A flat link, 2 mm thick with a 6.1 mm hole, lifts the closing latch of a circuit breaker's spring drive, and this part joins the link to the latch and keeps it from slipping off while the two turn 18° against each other under up to 140 N. The latch is 10 mm thick and hardened, with a 6 mm through hole 15 mm from its pivot; the link needs 0.2 mm of play on each side, and the boss of another lever passes in front of the joint, 4 mm from the latch's face. Indoor air at -25 to +40 °C and 10,000 operations apply to each of the 1,500 made a year.

Only 4 mm lies between the latch and the passing lever, and the link with its play takes 2.4 mm of it. A screw head or a clip with its groove would hardly fit in the rest, so the pin has a thin head of its own and is held from the latch's side.

It is turned from C45 and left bare, under grease. One diameter of 6.03 mm serves twice: it presses into the latch over the full 10 mm, and it leaves the link 0.07 mm to turn. Pressing stops with 2.4 mm free under the head.

The head is 8 mm across, so it overlaps the link's hole by almost 1 mm all round. At 1.2 mm thick it ends 3.6 mm from the latch and passes the other lever by 0.4 mm. The link bears on the pin with 140 / (6 × 2) = 12 MPa, which is light.

The model, in CadQuery:

```python
"""Latch pin."""

import cadquery as cq


def width(span):
    return span[1] - span[0]


PRESS = 0.03  # on a pressed seat
END_PLAY = 0.2
EDGE = 0.3  # chamfers on the pin's tip and the head's outer rim
CLOSING_X = (-21.5, -11.5)
LINK_T = 2
LINK_HEAD = (7, 1.2)
LINK_ROOM = LINK_T + 2 * END_PLAY
RELEASE_PIN = 6
RELEASE_PIN_HEAD = 8

d = RELEASE_PIN
pressed = width(CLOSING_X)
head = RELEASE_PIN_HEAD

pin = (
    cq.Workplane("YZ", origin=(-pressed, 0, 0))
    .circle((d + PRESS) / 2)
    .extrude(pressed + LINK_ROOM)
    .faces(">X")
    .workplane()
    .circle(head / 2)
    .extrude(LINK_HEAD[1])
    .faces("<X or >X")
    .edges()
    .chamfer(EDGE)
)

result = pin
```
